A flywheel rotor floats in vacuum on two magnetic bearings. On its shaft, a ring on each side of the bearing's laminated ring leads axial magnetic flux between pole face and shaft. Design that ring.

- Heights count from the middle of the laminated ring, which is 74 mm across and ends at 18 mm on each side.
- The shaft's seat is ground to 44.06 mm. It has no key. It starts at a shoulder, where one ring of each pair sits over an undercut 2.5 mm wide.
- The lower bearing has a pole face on each side at 30.5 mm, with a running gap of 0.5 mm; the upper has one above, 0.9 mm farther off when cold. Their bore is 54 mm.
- At assembly a pole stack with a 75 mm bore slides over the ring.
- The rotor runs at 36,000 rpm and is tested at 39,600 rpm.
- Axial magnetic pull is estimated at 2,230 N at most.
- Each machine takes four, so 1,200 are needed a year.

Flux enters through the end face and has to reach the shaft, so the ring is solid magnetic steel. It is 12 mm thick, which leaves the 0.5 mm gap, and 74 mm across, so it overlaps the pole face by 10 mm all round and still passes the 75 mm bore.

A shrink fit holds it. The bore is 44.00 mm, 0.06 mm under the seat. At 39,600 rpm the spin stress at the bore is about 164 MPa, which opens it by 164 / 210,000 x 44 = 0.034 mm. The remaining 0.026 mm presses with about 40 MPa, and 40 x 1,500 mm² x 0.1 friction holds 6 kN against 2.2 kN. The ring at the shoulder loses 2.5 mm of its seat to the undercut; its 1,240 mm² still hold 5 kN.

That remaining fit adds some 84 MPa, so the bore bears about 248 MPa. Mild steel yields at 235. I use 42CrMo4, turned from tube, hardened to 36 HRC and ground all over, because faces and diameters all set gaps or fits.

The model, in CadQuery:

```python
"""Thrust ring. z = 0 is its own lower face, not the middle of the laminated ring."""

import cadquery as cq

TARGET_D = 74
THRUST_T = 12
TARGET_SEAT = 44


def ring(outer, inner, z0, z1, edge=0):
    body = (
        cq.Workplane("XY", origin=(0, 0, z0))
        .circle(outer / 2)
        .circle(inner / 2)
        .extrude(z1 - z0)
    )
    if edge:
        body = body.faces("<Z or >Z").edges("%CIRCLE").chamfer(edge)
    return body


thrust = ring(TARGET_D, TARGET_SEAT, 0, THRUST_T, 0.5)

result = thrust
```
